A round rod for tape, 16 mm across, lies above the sheet-metal deck of a sewing machine's bay. This holder carries its right end; the left end has its own support.

Measure from the rod's right end and the deck's top. The rod's axis is 35 mm up. Two M4 rivet nuts sit in the deck right under the axis, 36 and 48 mm to the left of the rod's end. The cabinet's edge is 13 mm to the right of that end, and a wall stands 23 mm behind the axis. The rod is pushed in from the right, and must then neither turn nor slide. Screws can be reached only from above.

The operator sees and touches this piece, and may tug the tape sideways with 20 N. We need 120 a year, in a signal colour.

The rod must pass in endwise and be locked from above, so the holder is a closed eye on a foot. I mill it from a block of 6061, drill it from the side and from above, and paint it with the bore and the M4 thread plugged: a coat of 0.08 mm would take 0.16 mm of the rod's 0.2 mm play. Straight from the cutter, the edges of eye and foot would be sharp where the operator's hand comes, so I chamfer them by 0.5 mm before painting, and the bore's mouths too, which helps the rod in. At 120 a year that needs no tooling.

The eye is 12 mm thick and 32 mm across, bored 16.2 mm so that the rod slides in. It stands 7 mm clear of the wall. An M4 thread comes down through its top, where about 8 mm of wall lets a set screw of that length end flush. The eye narrows to 15 mm at the deck and stands on it, so the rod's weight goes straight down.

A foot 12 mm wide and 4 mm thick runs left over the two rivet nuts, where a driver reaches the screws beside the eye. A sideways tug of 20 N at 35 mm twists the foot with 0.7 N m, or about 14 MPa of shear, which the aluminium bears easily.

CAD program (FreeCAD, mm):

```python
"""Outer rod holder. Its ring stands on x = -12 to 0.

x = 0 is 1 mm left of the rod's right end, y = 0 is under the rod's axis, and z = 0 is the deck's top.
"""

import math
import FreeCAD as App
import Part
from FreeCAD import Vector

CLEAR = {3: 3.4, 4: 4.5, 5: 5.5, 6: 6.6, 8: 9, 10: 11}  # ISO 273 medium


def polar(radius, angle, centre=(0, 0)):
    return (centre[0] + radius * math.cos(math.radians(angle)), centre[1] + radius * math.sin(math.radians(angle)))


DECK_Z = 605
TAPE_ROD = (462, 640)
TAPE_ROD_D = 16
HOLDER_SCREWS = [(-35, 0), (-47, 0)]
EDGE = 0.5  # chamfer that breaks the edges for the operator's hand


def hull(x, *circles):
    """The face at x that a taut band round circles (centre, radius) encloses; they are given anticlockwise, and one that presses on its back has a negative radius."""
    touches = []
    for (a, ra), (b, rb) in zip(circles, circles[1:] + circles[:1]):
        touches.append(math.degrees(math.atan2(b[1] - a[1], b[0] - a[0]) - math.acos((ra - rb) / math.dist(a, b))))
    edges = []
    for k, (centre, r) in enumerate(circles):
        arrive, leave = touches[k - 1], touches[k]
        following, radius = circles[(k + 1) % len(circles)]
        sweep = (leave - arrive) % 360 - 360 * (r < 0)
        start, middle, end = [Vector(x, *polar(r, angle, centre)) for angle in (arrive, arrive + sweep / 2, leave)]
        edges.append(Part.Arc(start, middle, end).toShape())
        edges.append(Part.LineSegment(end, Vector(x, *polar(radius, leave, following))).toShape())
    return Part.Face(Part.Wire(edges))


h = TAPE_ROD[1] - DECK_Z
eye = hull(-12, ((0, h), 16), ((-6.5, 1), 1), ((6.5, 1), 1)).extrude(Vector(12, 0, 0))
eye = eye.cut(Part.makeCylinder((TAPE_ROD_D + 0.2) / 2, 12, Vector(-12, 0, h), Vector(1, 0, 0)))
eye = eye.makeChamfer(EDGE, [e for e in eye.Edges if e.BoundBox.XLength < 0.1])

part = Part.makeBox(43, 12, 4, Vector(-53, -6, 0))  # the foot runs into the eye, past its chamfer
part = part.makeChamfer(EDGE, part.Edges)
part = part.fuse(eye).removeSplitter()
part = part.cut(Part.makeCylinder(4 / 2, 17, Vector(-6, 0, h)))
for x, y in HOLDER_SCREWS:
    part = part.cut(Part.makeCylinder(CLEAR[4] / 2, 4, Vector(x, y, 0)))

result = part
Part.show(result)
```
